A drone's nose camera tilts between two side walls, driven by a small servo behind it. You have the left wall, on the gear side. Coordinates: x from the mid-plane outward, y rearward and z up from the tilt axis.

- Camera: its 4 mm trunnion has a shoulder at x = 9.7 and reaches x = 11.15. Its body is 18.8 mm wide and, on the servo's side, sweeps a radius of 6.4 mm about the tilt axis.
- Servo: case 16.2 x 8.3 mm, 17.5 long in x, lying across the mid-plane. Its 3 mm output is parallel to the tilt axis, 12 mm away, 30° above straight back, and 4.1 mm from the case's front end. Round the output is a gear tower 7 mm across and 2 long, ending at x = 9.75.
- Gears: two of 30 teeth, module 0.4, from x = 11.2 to 12.9. At 25 mN·m their teeth push with 4.4 N.
- A glued outer cover encloses the gears. Its rim's inside has a radius of 6.6 about the tilt axis and runs back along the 30° line, cut off at z = 9.5 and y = 19.2.
- The right half meets this one at x = 0.

The leads leave the servo's rear end. 200,000 a year.

The gears mesh well only if servo and trunnion keep their 12 mm, so one moulding locates both. It is ABS, with a 1.1 mm wall from x = 9.8 to 10.9 that fits inside the cover's rim with 0.05 mm for glue.

The trunnion turns directly in a 4.15 mm hole. At this slow, light duty a separate bearing would add cost for nothing.

A ring on the wall's inner side surrounds the servo's gear tower with a 7.05 mm bore. It sets the centre distance on the round feature nearest to the output, and takes the 4.4 N from the teeth. A small lead-in helps the tower find it. The output passes through a 3.6 mm hole.

Behind the camera, a cradle of three walls reaches to the mid-plane and holds its half of the servo. The play is 0.2 mm a side at the mid-plane, of which the 1° draft takes 0.135 mm by the case's end, x = 7.75, and leaves 0.065 mm. With 0.1 mm at the mid-plane, the cradle would be 0.035 mm a side too tight at that end: the servo could jam before it was home, and the front wall, not the ring, would place it. The room comes off the walls' inner faces, so that the outer ones stay clear of the camera; the walls are 1.0 mm thick at the mid-plane. In the right half the case reaches 2 mm deeper, to x = -9.75, and 0.1 mm would be 0.07 mm too little. Its designer is asked to move the inner faces there 0.135 mm away from the case, to 0.235 mm a side at the mid-plane, which leaves 0.065 mm at that end too. The cradle is open at the rear for the leads. Everything rises from one side of the wall, so the mould parts at the wall's inner face and needs no slides.

The part in FreeCAD (millimetres):

```python
"""Bracket left."""

import FreeCAD as App
import Part
from FreeCAD import Vector
from math import cos, radians, sin, tan

THIN = 1.1
DRAFT = 1
FIT = 0.1
GLUE = 0.05
TILT_Y = -67
TILT_Z = 12
CHIN_Z = 21.5
BAY_FRONT_Y = -46.6
CHEEK_IN = 9.8
CHEEK_OUT = 14.5
CHEEK_R = 7.7
CHEEK_RISE = 30
TILT_MODULE = 0.4
TILT_TEETH = 30
SERVO_REACH = TILT_MODULE * TILT_TEETH
SERVO, SERVO_END, SERVO_TOP = (16.2, 8.3, 17.5), 4.1, (7, 2)  # 2 g servo: case, output from its end, gear tower
TRUNNION_D = 4
TRUNNION_PLAY = 0.15
SPLINE = (15, 3, 2.5)  # the servo's output: teeth, and diameters over and under them

ALONG_X = Vector(1, 0, 0)


def lean(height, angle=DRAFT):
    return abs(height) * tan(radians(angle))


def rod(d, x0, x1):
    """A cylinder of diameter d along x."""
    return Part.makeCylinder(d / 2, x1 - x0, Vector(x0, 0, 0), ALONG_X)


def cheek_plan(x, inset=0, top=0):
    """A cheek seen from the side, as (y, z) about the tilt axis; top lifts its upper edge."""
    r = CHEEK_R - inset
    c, s = cos(radians(CHEEK_RISE)), sin(radians(CHEEK_RISE))
    y_max = BAY_FRONT_Y - TILT_Y - FIT - inset
    z_max = CHIN_Z - TILT_Z + top
    upper, lower = Vector(x, -r * s, r * c), Vector(x, r * s, -r * c)
    nose = Part.Arc(upper, Vector(x, -r * c, -r * s), lower).toShape()
    sides = Part.makePolygon([
        lower,
        Vector(x, y_max, lower.z + (y_max - lower.y) * s / c),
        Vector(x, y_max, z_max),
        Vector(x, upper.y + (z_max - upper.z) * c / s, z_max),
        upper,
    ])
    return Part.Face(Part.Wire([nose] + sides.Edges))


SERVO_PLACE = (App.Placement(Vector(0, 0, 0), App.Rotation(ALONG_X, CHEEK_RISE))
               * App.Placement(Vector(0, SERVO_REACH, 0), App.Rotation())).toMatrix()

# The cradle has double play at the mid-plane, as its draft takes 0.135 a side by the case's end
half, end, wall = SERVO[1] / 2 + 2 * FIT, -SERVO_END - 2 * FIT, THIN - FIT


def cradle_plan(x, grow=0):
    """The cradle's U-shaped outline at x, with its walls grown by the draft."""
    back, front = end - wall - grow, 7.4 + grow
    outer, inner = half + wall + grow, half - grow
    r = 1 + grow
    bend = r * (1 - cos(radians(45)))
    points = [Vector(x, y, z) for y, z in (
        (back + r, -outer), (front, -outer), (front, -inner), (end + grow, -inner),
        (end + grow, inner), (front, inner), (front, outer), (back + r, outer))]
    high, low = Vector(x, back, outer - r), Vector(x, back, r - outer)
    edges = Part.makePolygon(points).Edges
    edges.append(Part.Arc(points[-1], Vector(x, back + bend, outer - bend), high).toShape())
    edges.append(Part.LineSegment(high, low).toShape())
    edges.append(Part.Arc(low, Vector(x, back + bend, bend - outer), points[0]).toShape())
    return Part.Wire(edges)


plate = cheek_plan(CHEEK_IN, THIN + GLUE, -0.05).extrude(Vector(THIN, 0, 0))
cradle = Part.makeLoft([cradle_plan(0), cradle_plan(CHEEK_IN, lean(CHEEK_IN))], True, True)
part = plate.fuse(cradle.transformed(SERVO_PLACE)).removeSplitter()
part = part.cut(rod(TRUNNION_D + TRUNNION_PLAY, CHEEK_IN - 0.1, CHEEK_OUT))

# A ring round the servo's gear tower keeps the gears' centre distance
tower, start = SERVO_TOP[0] + GLUE, CHEEK_IN - SERVO_TOP[1] + FIT
ring = rod(tower + 2 * (THIN + 2 * FIT), start, CHEEK_IN)
part = part.fuse(ring.transformed(SERVO_PLACE)).removeSplitter()

profile = Part.makePolygon([Vector(x, r, 0) for x, r in (
    (start, 0), (start, tower / 2 + 0.3), (start + 0.3, tower / 2),
    (CHEEK_IN, tower / 2), (CHEEK_IN, 0), (start, 0))])
bore = Part.Face(profile).revolve(Vector(0, 0, 0), ALONG_X, 360)
part = part.cut(bore.transformed(SERVO_PLACE))
part = part.cut(rod(SPLINE[1] + 6 * FIT, CHEEK_IN - 0.1, CHEEK_OUT).transformed(SERVO_PLACE))

result = part.removeSplitter()
Part.show(result)
```
